A tapered steel arm carries oil vapour and gas out of a diffusion pump, and its wall must be cooled by water. Distances are from the pump's axis, heights from the arm's level axis; left and right are as seen looking outward.
- Arm: 123 mm outside at 228, narrowing to 61 at 553. A weld seam runs along its right side. The cooling tube slides on from the narrow end and is soldered.
- Supply: a vertical tube, 12 outside, ends above the arm at 255, height 170.
- Outlet: a tube, 12 outside, continues outward from 560, height −40, 51 to the right.
- This branch is 7 m long in all. Beside it runs a branch of 27 m with a 12 mm bore, which must get about 60% of the water.
- Water at up to 4 bar.
- 150 a year.

The bore decides how the water divides, since flow goes as √(bore⁵ / length). With 8 mm here, the other branch gets √((12/8)⁵ × 7/27) = 1.4 times as much, close to 60%. With 9 mm it would get only about half. The tube is therefore 12 × 2, and no valve is needed.

Soft copper bends to this shape and solders to steel. The coil makes 8¼ turns that shrink with the arm, from a centre-line radius of 67.5 to 40, and lie about 0.25 mm off its wall. The taper lets the whole coil slide on from the narrow end. The pitch is 47 along the middle and closer at both ends.

On the right, each turn passes to the next through a knee, eight in all. The knees stand at least 4 mm off the wall and so bridge the weld seam. Each has a short straight on either side, where the bender's clamp can grip. The knees bend at a radius of 24, twice the tube's diameter.

The part in build123d (millimetres):

```python
"""Arm coil. Its origin is where the arm's axis meets the pump's; x points left, y down and z inward, so the coil lies at negative z."""

from itertools import pairwise, repeat
from math import acos, asin, atan, ceil, cos, degrees, radians, sin, sqrt
from build123d import *

def polar(radius, angle, z=0):
    return Vector(radius * cos(radians(angle)), radius * sin(radians(angle)), z)


FORE_X = -598
INLET = dict(d=596.9, bore=457.2, t=25.4, circle=539.8, holes=16, hole=28.7, groove=474.7, width=9.4, depth=4.6)
SHELL_R = INLET["bore"] / 2 - 0.2
ARM_Z = 251
ARM_ROOT_R = 61.5
ARM_TIP_R = 30.5
RISER_R = 45
ARM_TAPER = (ARM_ROOT_R - ARM_TIP_R) / (-SHELL_R - FORE_X - RISER_R)
BRANCH = BRANCH_D, BRANCH_T, BRANCH_R = 12, 2, 24
GRIP = 19.5
SOLDER_GAP = 0.15
TEE_AT = 27
INLET_X = -SHELL_R - TEE_AT
RISER_COIL_R = RISER_R + BRANCH_D / 2 + SOLDER_GAP
RISER_COIL_END = 360 - degrees(acos(RISER_COIL_R / (RISER_R + TEE_AT)))
ARM_LAY = [(0, 0, -231), *[(n, 180, x) for n, x in enumerate((-239, -257, -287, -334, -381, -428, -467, -502))], (8, 90, -520)]
ON_ARM = Plane((0, 0, ARM_Z), x_dir=(0, -1, 0), z_dir=(1, 0, 0))


def arm_radius(x):
    return ARM_ROOT_R + (x + SHELL_R) * ARM_TAPER


def arm_coil_radius(x):
    return arm_radius(x) + BRANCH_D / 2 + SOLDER_GAP + 0.1


DOWN_JOINT = Vector(INLET_X, 0, 421)
RISER_JOINT = Vector(FORE_X + 38, RISER_COIL_R, ARM_Z - arm_coil_radius(ARM_LAY[-1][2]))
RISER_LAY = [(0, 90, RISER_JOINT.Z), (0, 245, 225), (0, 338, 212), (2, 0, 290), (8, 60, 410), (9, 60, 464), (10, RISER_COIL_END, 504)]


def wraps_of(lay, radii):
    """Stretches of one radius and pitch, each as [radius, from degrees, from place, to degrees, to place, centre]."""
    return [[r, 360 * n + a, z0, 360 * m + b, z1, Vector()] for r, ((n, a, z0), (m, b, z1)) in zip(radii, pairwise(lay))]


def on_cone(a0, x0, a1, x1):
    """A turn as two tangent wraps (half a turn as one), a little off centre, which follow the arm's taper within 0.2."""
    count = 2 * ceil((a1 - a0) / 180)
    places = [(a0 + (a1 - a0) * i / count, x0 + (x1 - x0) * i / count) for i in range(count + 1)]
    points = [polar(arm_coil_radius(x), a) for a, x in places]
    arcs = [ThreePointArc(points[:3])]
    arcs += [TangentArc(points[2], end, tangent=arcs[0] % 1) for end in points[4:]]

    def angle(way, near):
        return near - degrees(asin(way.dot(polar(1, near))))
    return [[arc.radius, angle(arc % 0, a), xa, angle(arc % 1, b), xb, arc.arc_center] for arc, ((a, xa), (b, xb)) in zip(arcs, pairwise(places[::2]))]


ARM_TURNS, RISER_WRAPS = wraps_of(ARM_LAY, [arm_coil_radius(x) for *_, x in ARM_LAY]), wraps_of(RISER_LAY, repeat(RISER_COIL_R))
for _a, _b in [*pairwise(ARM_TURNS), *pairwise(RISER_WRAPS[1:])]:
    _half = degrees(atan(GRIP / (_b[0] - BRANCH_R)))
    _a[3] -= _half
    _b[1] += _half
ARM_WRAPS = [wrap for turn in ARM_TURNS for wrap in on_cone(*turn[1:5])]


def before(wrap, length):
    return wrap[5] + polar(*wrap[:3]) - polar(length, wrap[1] + 90)


def beyond(wrap, length):
    return wrap[5] + polar(wrap[0], *wrap[3:5]) + polar(length, wrap[3] + 90)


ARM_COIL = (BRANCH, [*[ON_ARM.to_local_coords(p) for p in (DOWN_JOINT, (INLET_X, 0, 370))], before(ARM_WRAPS[0], 49)], ARM_WRAPS,
            [beyond(ARM_WRAPS[-1], RISER_JOINT.Y), ON_ARM.to_local_coords(RISER_JOINT)])


def bent(corners, radius):
    return Wire((FilletPolyline(corners, radius=radius) if len(corners) > 2 else Line(corners)).edges())


def two_arcs(p, s, q, t):
    """Two tangent arcs that leave p along s and reach q along t."""
    chord = q - p
    along = chord.dot(s + t)
    reach = chord.dot(chord) / (along + sqrt(along**2 + 2 * (1 - s.dot(t)) * chord.dot(chord)))
    a, b = p + s * reach, q - t * reach
    return [TangentArc(p, (a + b) / 2, tangent=s), TangentArc((a + b) / 2, q, tangent=b - a)]


def coil_runs(lead, wraps, tail, short=0):
    """The straights and bends before, between and after the wraps, as corners; they stop so much short of each wrap."""
    starts, ends = [before(wrap, short) for wrap in wraps], [beyond(wrap, short) for wrap in wraps]
    knees = [[p, p + polar((q - p).dot(polar(1, b[1])) / sin(radians(b[1] - a[3])), a[3] + 90), q] if b[1] > a[3] else []
             for (a, b), p, q in zip(pairwise(wraps), ends, starts[1:])]
    return [lead and [*lead, starts[0]], *knees, tail and [ends[-1], *tail]]


def wrap_path(radius, a0, z0, a1, z1, centre, late, early):
    """A helix in arcs, begun so much late and ended so much early."""
    slope, steps = (z1 - z0) / (a1 - a0), ceil(max((a1 - a0) / 120, abs(z1 - z0) / 16))
    first, last = a0 + degrees(late / radius), a1 - degrees(early / radius)
    angles = [first + (last - first) * i / steps for i in range(steps + 1)]
    stations = [(centre + polar(radius, a, z0 + slope * (a - a0)), polar(radians(radius), a + 90, slope).normalized()) for a in angles]
    return Wire([arc for a, b in pairwise(stations) for arc in two_arcs(*a, *b)])


def coil_path(radius, lead, wraps, tail, ease=1.5):
    """The centre line of a coil, eased where its pitch changes."""
    runs = coil_runs(lead, wraps, tail, ease)
    parts = [bent(runs[0], radius)] if lead else []
    for wrap, run in zip(wraps, runs[1:]):
        parts.append(wrap_path(*wrap, ease if parts else 0, ease if tail or wrap != wraps[-1] else 0))
        parts += [bent(run, radius)] if run else []
    eases = [arc for a, b in pairwise(parts) for arc in two_arcs(a @ 1, a % 1, b @ 0, b % 0)]
    return Wire([edge for part in parts for edge in part.edges()] + eases)


def water_tube(path, d, wall):
    with BuildPart() as tube:
        with BuildSketch(Plane(path @ 0, z_dir=path % 0)):
            Circle(d / 2)
            Circle(d / 2 - wall, mode=Mode.SUBTRACT)
        sweep(path=path)
    return tube.part


def coil(tube, lead, wraps, tail):
    d, wall, radius = tube
    return water_tube(coil_path(radius, lead, wraps, tail), d, wall)


result = coil(*ARM_COIL)
```
